When a quadcopter tips over, the ends of its arms hit first. We want a guard for each, 1,600 a year, that a crew can push on by hand and that the motor's screws then secure.

Datum is the rotor axis at the arm's underside, measuring outwards. The arm's end is 5.5 mm thick, about 18 wide at the axis, 21 wide at 7.6, and tapers to a blunt point at 18.5. The motor's two outer M3 screws come up from below at 45 degrees to the arm, 8 to 9.5 mm from the axis. The inner two pass through a 4 mm strip under the arm, which ends about 2 mm short of the axis, and all four must be the same length. On the axis the arm has a 6.5 mm relief hole for the motor, which the guard must not cover.

Above the arm, the motor's feet leave the middle free from 8.5 mm outwards, but its bell turns overhead, so stay within 3 mm of the arm's top.

This is a boot printed in PA12, with no mould to pay for. It stands on its sole in the printer, so the springing parts bend along the layers.

The sole is 4 mm thick to match the strip, and slotted for the two outer screws. Ahead of the arm's point there is about 3 mm of nylon to take the knock. A cap covers the point, 2.2 mm above the arm, and its inner edge stops about 9 mm from the axis, between the motor's feet.

Two side wings do the holding. The throat is 20.4 mm wide and the arm's shoulders are 21, so each wing springs out 0.3 mm and closes behind them. A wing joined to the thick sole could hardly move, so a 0.8 mm slit frees it all round the shoulder. The catch slopes both ways: a hand can pull the guard off again until the motor screws are in.

CAD program (CadQuery, mm):

```python
"""Arm guard. A boot with a raised cap over the pad's point, and two wings that snap over its ears. A motor's outer screws pass through the sole."""

import cadquery as cq

ARM_T = 5.5
BRACE_T = 4
M3_HOLE = 3.2
PLAY = 0.2
ARM_NECK_W = 10
MOTOR_CIRCLES = (16, 19)
MOTOR_RELIEF_D = 6.5
MOTOR_SLOT_R, MOTOR_SLOT_L = sum(MOTOR_CIRCLES) / 4, (MOTOR_CIRCLES[1] - MOTOR_CIRCLES[0]) / 2
PAD_EARS = [(-17, ARM_NECK_W / 2, 15), (-8, 10.5, 4), (0, 8.8, 8), (10, 11.2, 4)]
PAD_POINT = [(12.5, 5.2, 6), (18.5, 1.6, 1.5)]  # under the guard's cap
GUARD_MOUTH_U, GUARD_BEVEL_Z, GUARD_CAP = 2, 1, 2.2
GUARD_SOLE = BRACE_T  # so that a motor's four screws have one length
GUARD_TREAD = [(GUARD_MOUTH_U, 11, 0), (8, 12.4, 5), (12.5, 8, 12), (18.2, 2.6, 2.5)]
GUARD_OUTLINE = [(GUARD_MOUTH_U, 11.5, 0), (8.5, 13, 5), (14, 8.4, 12), (21.7, 2.6, 3)]
GUARD_CROWN = [(GUARD_MOUTH_U, 10.5, 0), (8, 12, 5), (13.5, 7.4, 12), (20.6, 2.2, 2.5)]
CAP_FOOT = [(8, 15, 0), (11.3, 7.5, 2), (8.4, 0, 9)]  # the cap's inner edge, which reaches in between a motor's outer feet, under its bell
CAP_BRINK = [(12, 15, 0), (12.2, 7, 2), (8.8, 0, 9)]
GUARD_PLAY, GUARD_THROAT, GUARD_THROAT_U = 0.1, 20.4, 7  # each wing springs 0.3 over an ear, on ramps that a hand overcomes both ways
GUARD_LEAD_IN = 0.8  # on the sole
WING_SLIT_W, WING_SLIT_U, WING_SLIT_R, WING_SLIT_END = 0.8, 9.7, 4, (12.5, 4)  # frees each wing from the sole, all round the ear


def rounded(corners):
    """The wire through a ring of corners (x, y, radius)."""
    wire = cq.Wire.makePolygon([cq.Vector(x, y, 0) for x, y, _ in corners], close=True)
    for x, y, r in corners:
        if r:
            corner = min(wire.Vertices(), key=lambda v: (v.Center() - cq.Vector(x, y, 0)).Length)
            wire = wire.fillet2D(r, [corner])
    return wire


def both_edges(half):
    return [*[(u, -v, r) for u, v, r in half if v], *reversed(half)]


def loft(*sections):
    """The ruled solid through sections (z, corners)."""
    wires = [rounded(corners).moved(cq.Location(cq.Vector(0, 0, z))) for z, corners in sections]
    return cq.Workplane(obj=cq.Solid.makeLoft(wires, True))


rim, top, slit_v = ARM_T + 2 * GUARD_PLAY, ARM_T + GUARD_CAP, (GUARD_THROAT - WING_SLIT_W) / 2

body = loft(
    (-GUARD_SOLE, both_edges(GUARD_TREAD)),
    (GUARD_BEVEL_Z, both_edges(GUARD_OUTLINE)),
    (rim, both_edges(GUARD_OUTLINE)),
    (top, both_edges(GUARD_CROWN)),
)
cap_opening = loft(*[(z, both_edges([(0, edge[0][1], 0), *edge])) for z, edge in ((rim, CAP_FOOT), (top, CAP_BRINK))])

pad = (
    cq.Workplane(obj=rounded(both_edges(PAD_EARS[1:] + PAD_POINT)))
    .toPending()
    .offset2D(GUARD_PLAY)
    .extrude(rim)
)
throat = cq.Workplane("XY").rect(2 * GUARD_THROAT_U, GUARD_THROAT).extrude(rim)

motor_slots = (
    cq.Workplane("XY")
    .polarArray(MOTOR_SLOT_R, -45, 90, 2)
    .slot2D(MOTOR_SLOT_L + M3_HOLE, M3_HOLE)
    .extrude(-GUARD_SOLE)
)
motor_relief = cq.Workplane("XY").circle(MOTOR_RELIEF_D / 2).extrude(-GUARD_SOLE)

slit_path = cq.Wire.makePolygon(
    [cq.Vector(0, slit_v, 0), cq.Vector(WING_SLIT_U, slit_v, 0), cq.Vector(*WING_SLIT_END, 0)]
).fillet(WING_SLIT_R)
slit = cq.Workplane(obj=slit_path).toPending().offset2D(WING_SLIT_W / 2).extrude(-GUARD_SOLE)

body = (
    body.cut(cap_opening)
    .cut(pad.union(throat))
    .cut(motor_slots)
    .cut(motor_relief)
    .cut(slit)
    .cut(slit.mirror("XZ"))
)

result = (
    body.faces("<X")
    .edges("|Y")
    .filter(lambda e: abs(e.Center().z) < PLAY)
    .chamfer(GUARD_LEAD_IN)
)
```
